- The turning outer shell of a drone motor, which also carries the propeller. It runs at up to 7,000 rpm, in drizzle.
- Heights are from the arm's top face. The fixed base below has a flange 22 mm across that ends at z = 4. Inside the bell, its 9 mm bearing tube reaches z = 12.3 and the winding round it z = 12.2.
- Steel ring for the magnets: 28.35 mm outside, 26 mm inside, z = 5 to 12, bonded in.
- A plastic magnet spacer, 25.9 mm across, sits above the magnets and reaches z = 13.
- Shaft: 3.5 mm at its seat, which starts at z = 13.5 above a lead-in, with a collar that bears on the bell from above. A 4.3 mm shim lies against the bell's underside at z = 13.
- Propeller: stands on the bell's flat top, held by two M2.5 screws 15.5 mm apart, whose tips reach z = 13.
- Loads: 4.7 N of lift, 0.08 N m of torque, and about 80 N of outward pull from each blade, balanced by the other.
- 20,000 a year.

Balance decides the process. Ring seat, shaft bore and outside are turned in one chucking, so they share an axis. 6061-T6 keeps the rotor light and takes threads.

The shaft bore is 3.485 mm for a 3.5 mm seat, so the shaft is pressed in with 0.015 mm of interference. The ring's bore is 28.4 mm, which leaves a thin film for the bond, and a step at z = 12 sets the ring's depth. Above it the bell narrows to 26 mm up to the ceiling at 13, which houses the magnet spacer.

The top is closed, so rain runs off instead of onto the winding. It is 3.4 mm thick, which gives the two M2.5 screws 3.4 mm of thread and the shaft 2.65 mm of grip between its own lead-in and the bore's. The side wall is 1.05 mm, since the steel ring inside backs it. The rim stops at z = 5, 1 mm above the fixed base's flange. The top edge has a 1.4 mm chamfer.

The model, in CadQuery:

```python
"""Motor bell. Closed on top against rain; the propeller screws straight onto it."""

import cadquery as cq

BELL_D = 30.5
BELL_CHAMFER = 1.4
BELL_FROM, BELL_CEILING, BELL_TOP, BELL_BORE = 5, 13, 16.4, 28.4
SHAFT_SEAT_D = 3.5
SHAFT_PRESS = 0.015
RING_BORE = 26
RING_H = 7
PIVOT_X = 7.75
PIVOTS = [(PIVOT_X, 0), (-PIVOT_X, 0)]


def turned(profile):
    """A solid of revolution from its (radius, z) corners."""
    return cq.Workplane("XZ").polyline(profile).close().revolve(360, (0, 0), (0, 1))


LEAD_IN = 0.25

r, bore, shaft, step = BELL_D / 2, BELL_BORE / 2, (SHAFT_SEAT_D - SHAFT_PRESS) / 2, BELL_FROM + RING_H
bell = (
    turned([(shaft + LEAD_IN, BELL_TOP), (shaft, BELL_TOP - LEAD_IN), (shaft, BELL_CEILING), (RING_BORE / 2, BELL_CEILING), (RING_BORE / 2, step), (bore, step), (bore, BELL_FROM + LEAD_IN),
            (bore + LEAD_IN, BELL_FROM), (r, BELL_FROM), (r, BELL_TOP - BELL_CHAMFER), (r - BELL_CHAMFER, BELL_TOP)])
    .faces(">Z").workplane(origin=(0, 0, BELL_TOP))
    .pushPoints(PIVOTS)
    .hole(2.5)
)

result = bell
```
